An overhead trolley carries a slewing arm under one beam, which spans the 1,150 mm between two side beams with flat faces 150 mm high. Take the slew axis, at mid-length, as datum. A ring seat 336 mm across joins it underneath; its opening is 199 mm along the beam and 170 mm across. The arm brings 3 kN of weight and a tilting moment of 8.9 kN m from any direction. Two 4 mm stiffening plates stand inside the beam, 125 mm either side of the axis, out of reach from the ends. An air hose and its fitting pass down the axis to a rotary union, held by two M6 cap screws 32 mm either side along the beam and driven from above. The ring's M12 screws, on an 87.5 mm radius, must also be reached from above. We need 100 a year, for indoor use.

The moment either bends or twists this beam, so a closed section suits it: 200 x 100 x 4 mm S355 tube, sawn to 1,150 mm. At 200 mm wide, its webs stand on solid plate outside the seat's 170 mm opening.

In bending, half the moment plus the weight's share is 4.45 + 0.86 = 5.3 kN m. Through the 40 mm holes on the axis the section is 67 cm³, which gives 79 MPa without counting the seat. In torsion, 4.45 kN m gives 30 MPa.

The stiffening plates are welded from outside through 5 mm slots, 140 mm long in the flanges and 60 mm in the webs, which the welds then fill. The lower wall has 7 mm holes for the union's screws; 14 mm holes above them pass the heads and key. One 22 mm hole through both walls reaches every ring screw in turn as the arm slews.

CAD program (build123d, mm):

```python
"""Cross beam."""

from collections import namedtuple
from build123d import *

X = (1, 0, 0)
Y = (0, 1, 0)
Z = (0, 0, 1)
G12 = 20.96  # pipe thread G1/2, ISO 228
PITCH = {3: 0.5, 4: 0.7, 5: 0.8, 6: 1, 8: 1.25, 10: 1.5, 12: 1.75, 20: 1, 27: 2, G12: 1.814}
Bore = namedtuple("Bore", "at along d depth how blind sink", defaults=("drill", False, 0))  # how: drill, ream or tap
Ring = namedtuple("Ring", "bore track outside inner outer high screw length hole head sunk")  # radii of rings and bolt circles; height; screws and their holes
Pivot = namedtuple("Pivot", "ring plate tail disc post")  # the inner arm's pad and its length behind the axis; the brake's radius and height
SLEWING = Pivot(Ring(72.5, 111, 150, 87.5, 135, 50, 12, 45, 13.5, 20, 16), 20, 110, 210, 31)  # carries 8.9 kN m of tilt
KEY_HOLE = 22  # a ring's screw and its key pass it
ROTOR_SCREWS = (-32, 32)
ROTOR_HOLE = 40
ROTOR_SCREW_HOLE = 7
GAUGE = 1200
FRAME_H = 100
CROSS_W = 200
CROSS_WALL = 4
SIDE_W = 50
CROSS_DIAPHRAGM_Y, WELD_SLOT, WELD_SLOT_FLANGE, WELD_SLOT_WEB = 125, 5, 140, 60  # the diaphragms are welded through slots in all four walls
CROSS_HOLE = 40
CROSS_BORES = [Bore((0, y, face * FRAME_H / 2), (0, 0, -face), d, CROSS_WALL) for face, middle, beside in ((-1, ROTOR_HOLE, ROTOR_SCREW_HOLE), (1, CROSS_HOLE, 14))
               for y, d in ((0, middle), *[(y, beside) for y in ROTOR_SCREWS], (-SLEWING.ring.inner, KEY_HOLE))]  # slewing brings each screw of the inner race under the key hole


def outline(points, plane=Plane.XY):
    """A closed outline; a third number rounds that corner."""
    with BuildSketch(plane) as sketch:
        with BuildLine():
            Polyline([p[:2] for p in points], close=True)
        make_face()
        for x, y, radius in (p for p in points if len(p) == 3):
            fillet(sketch.vertices().sort_by_distance((x, y, 0))[0], radius)
    return sketch.sketch


def half_section(outside, inside=None):
    """The half section of a turned piece, from (radius, height) points that rise."""
    return outline(outside + (inside or [(0, outside[0][1]), (0, outside[-1][1])])[::-1], Plane.XZ)


def hollow(w, h, wall, r, plane):
    with BuildSketch(plane) as sketch:
        RectangleRounded(w, h, r)
        RectangleRounded(w - 2 * wall, h - 2 * wall, r - wall, mode=Mode.SUBTRACT)
    return sketch.sketch


def facing(at, z=Z, x=None):
    return Plane(origin=at, x_dir=x, z_dir=z).location


def tap_drill(d):
    return {8: 6.8, 12: 10.2}.get(d, d - PITCH[d])


def drill(bores):
    """Cuts drilled, reamed and tapped holes in the piece that is being built."""
    for bore in bores:
        r, lead = bore.d / 2, bore.sink / 2 - bore.d / 2
        points = ([(r + lead, 0), (r, lead)] if bore.sink else [(r, 0)]) + [(r, bore.depth)]
        floor = bore.depth
        if bore.blind:
            core, floor = tap_drill(bore.d) / 2, bore.depth + 3 * PITCH[bore.d]
            points += [(core, bore.depth), (core, floor)]
            floor += 0.6 * core
        cutter = Solid.revolve(half_section(points, [(0, 0), (0, floor)]).face(), 360, Axis.Z)
        add(facing(bore.at, bore.along) * cutter, mode=Mode.SUBTRACT)


with BuildPart() as beam:
    extrude(hollow(CROSS_W, FRAME_H, CROSS_WALL, 2 * CROSS_WALL, Plane.XZ), (GAUGE - SIDE_W) / 2, both=True)
    for up, length in ((Z, WELD_SLOT_FLANGE), (X, WELD_SLOT_WEB)):
        with BuildSketch(Plane((0, 0, 0), Y, up)):
            with GridLocations(2 * CROSS_DIAPHRAGM_Y, 0, 2, 1):
                SlotOverall(length, WELD_SLOT, rotation=90)
        extrude(amount=CROSS_W, both=True, mode=Mode.SUBTRACT)
    drill(CROSS_BORES)

result = beam.part
```
